Loose sealing film can slip while a motor drawer carries a microplate under a hot press. A reusable accessory, laid on top by hand, should keep the film in place and pass the heat on to it. Dimensions are from the plate's centre and the floor it stands on.

- Plate tops measure up to 127.76 × 85.48 mm and lie 10 to 45 mm above the floor.
- The press face is flat, 128 × 86 mm, up to 200 °C, and pushes with up to 150 N. Nothing may hold it off the film.
- Drawer guides begin 68.5 mm to each side and rise 6.5 mm above the floor.
- The drawer's door stands 81 mm in front of the centre.
- Heat should come through in about a second.
- The user lifts it off hot, with tweezers or gloves, from the door side.
- One per machine, 1,000 machines a year.

The part has to be heavy enough to hold film and thin enough to heat quickly. Copper 0.3 mm thick weighs 34 g, or 0.33 N; aluminium of that thickness would weigh only 10 g. Each cm² stores 0.03 cm × 3.45 = 0.1 J/K. With about 0.1 W/K per cm² through the contact, it follows the press in roughly 1 s. Both the hold and the heating time are still to be tested.

Lips on all four sides hang over the plate's rim and keep the sheet from sliding off. At their roots they leave about 1 mm a side round the largest plate, and they flare outward to find it. They reach 2 mm below the plate's top, so on a 10 mm plate they stay 1.5 mm higher than the guides. With the sheet centred, the bends lie just outside the press face. They fold downward, so they cannot hold it off the film.

The lips stop short of the corners, so a flat laser-cut blank folds without seams. A tab 30 mm wide sticks out 22 mm towards the door, clear of the press, for the tweezers.

The part in FreeCAD (millimetres):

```python
"""Hold-down sheet. Lies on the film, thin enough to pass the heat in a second; its lips find the plate's rim, and its tab points to the door.

Drawn upside down, about the plate's centre: z = 0 is the face that meets the press, the lips point up, and the door is towards +y."""

import math

import FreeCAD as App
import Part
from FreeCAD import Vector

hold_size, hold_t, hold_tab, lip_out, lip_high, lip_flare = (126, 84), 0.3, (30, 22), 2, 2.1, 1.2


def rounded_plate(length, width, radius, y=0):
    """A plate of the sheet's thickness with rounded corners, centred on (0, y)."""
    box = Part.makeBox(length, width, hold_t, Vector(-length / 2, y - width / 2, 0))
    return box.makeFillet(radius, [e for e in box.Edges if e.BoundBox.ZLength > hold_t / 2])


def bent(t, start, corner, end):
    """The section of a bent sheet in XZ: the points run counter-clockwise round its outside, and the inside radius is t."""
    a = (corner - start).normalize()
    b = (end - corner).normalize()
    in_a = Vector(-a.z, 0, a.x) * t
    in_b = Vector(-b.z, 0, b.x) * t
    setback = 2 * t * math.tan(a.getAngle(b) / 2)
    p, q = corner - a * setback, corner + b * setback
    centre = p + in_a * 2
    out = (corner - centre).normalize()
    curves = [
        Part.LineSegment(start, p),
        Part.Arc(p, centre + out * (2 * t), q),
        Part.LineSegment(q, end),
        Part.LineSegment(end, end + in_b),
        Part.LineSegment(end + in_b, q + in_b),
        Part.Arc(q + in_b, centre + out * t, p + in_a),
        Part.LineSegment(p + in_a, start + in_a),
        Part.LineSegment(start + in_a, start),
    ]
    return Part.Face(Part.Wire([c.toShape() for c in curves]))


x, y = (s / 2 for s in hold_size)
lip = lambda edge: bent(hold_t, Vector(edge, 0, 0), Vector(edge + lip_out, 0, 0), Vector(edge + lip_out + lip_flare, 0, lip_high))

sheet = rounded_plate(*hold_size, 4)
parts = [rounded_plate(hold_tab[0], 2 * hold_tab[1], 6, y)]
for turn, edge, middles, long in ((0, x, [0], 70), (180, x, [0], 70), (90, y, [-38, 38], 36), (270, y, [0], 112)):
    for middle in middles:
        section = lip(edge).translated(Vector(0, -middle - long / 2, 0))
        strip = section.extrude(Vector(0, long, 0))
        parts.append(strip.rotated(Vector(0, 0, 0), Vector(0, 0, 1), turn))

result = sheet.multiFuse(parts).removeSplitter()
Part.show(result)
```
